Between a gear motor and a paddle wheel's shaft on a pool robot, this part passes up to 0.32 N m while the two axes may lie up to 0.7 mm apart; two go into each robot, 6,000 a year. From the shoulder of the motor's driver, a tang 6.5 mm thick and 10.5 mm wide stands out 3.3 mm, with the end of the 4 mm motor shaft at 4 mm, and facing it the wheel's 5.97 mm shaft ends at 5.5 mm in a tang 3 mm thick and 5 mm long, which moves 0.7 mm either way along the axis. A fixed housing with an open 16 mm bore begins at 9.9 mm, the free space is 20 mm across, and the motor is lowered into place with the part already on its driver.

Two tangs and a parallel offset call for an Oldham disc, with two slots at right angles in which it slides sideways as it turns. It needs no fastener, since it is shut in between the driver's shoulder and the wheel's tang. It can enter the housing's bore, but the first slot's floor meets the tang's end after less than 2 mm, and at least 1.3 mm of the driver's tang stays in its slot.

The disc is 14 mm across and 9 mm long. The slot for the wheel's tang is 3.3 mm wide and 4.5 deep, which leaves room beyond the 3.5 mm of engagement for the shaft to move. The other is 6.8 mm wide and 3.5 deep. Each has 0.3 mm of play. A 5.5 mm hole through the 1 mm web between them clears the motor shaft's end with 0.75 mm all round, enough for the offset.

The narrow tang loads it most. Cut from the round shaft, its flats are √(5.97² − 3²) = 5.2 mm wide. Their two halves press with 320 / 2.6 = 123 N each on at least 2.6 × 2.7 = 7 mm², some 18 N/mm² on average, well within acetal's strength. Acetal also slides on steel without grease. The mould parts at the first slot's floor, so both slots open without a side action.

The part in build123d (millimetres):

```python
"""Coupling disc. One slot for the shaft's tang, and one across it for the motor's driver. The rim has draft both ways from the first slot's floor.
z = 0 is the wheel's end; the driver's shoulder, from which the brief measures, lies at z = 9."""

from build123d import *

TANG_T = 3
DISC_D = 14
DISC_L = 9
DISC_SLOTS = (4.5, 3.5)
DISC_HOLE = 5.5
SLOT_PLAY = 0.3
DOG_TANG_T = 6.5


def half_section(*points):
    """A closed outline of (radius, height) points, to revolve about z."""
    with BuildSketch(Plane.XZ) as section:
        with BuildLine():
            Polyline(*points, close=True)
        make_face()
    return section.sketch


def bore(d, depth, align=None):
    return Cylinder(d / 2, depth, align=align or DOWN, mode=Mode.SUBTRACT)


UP, DOWN, BOTH_WAYS = ((Align.CENTER, Align.CENTER, z) for z in (Align.MIN, Align.MAX, Align.CENTER))

r = DISC_D / 2
with BuildPart() as disc:
    revolve(half_section((0, 0), (r - 0.1, 0), (r, DISC_SLOTS[0]), (r - 0.1, DISC_L), (0, DISC_L)), Axis.Z)
    for plane, tang, mouth, floor in ((Plane.XZ, TANG_T, 0, DISC_SLOTS[0]), (Plane.YZ, DOG_TANG_T, DISC_L, DISC_L - DISC_SLOTS[1])):
        half = (tang + SLOT_PLAY) / 2
        with BuildSketch(plane):
            Polygon((-half - 0.05, mouth), (half + 0.05, mouth), (half, floor), (-half, floor), align=None)
        extrude(amount=DISC_D, both=True, mode=Mode.SUBTRACT)
    with Locations((0, 0, DISC_SLOTS[0])):
        bore(DISC_HOLE, DISC_L, UP)

result = disc.part
```
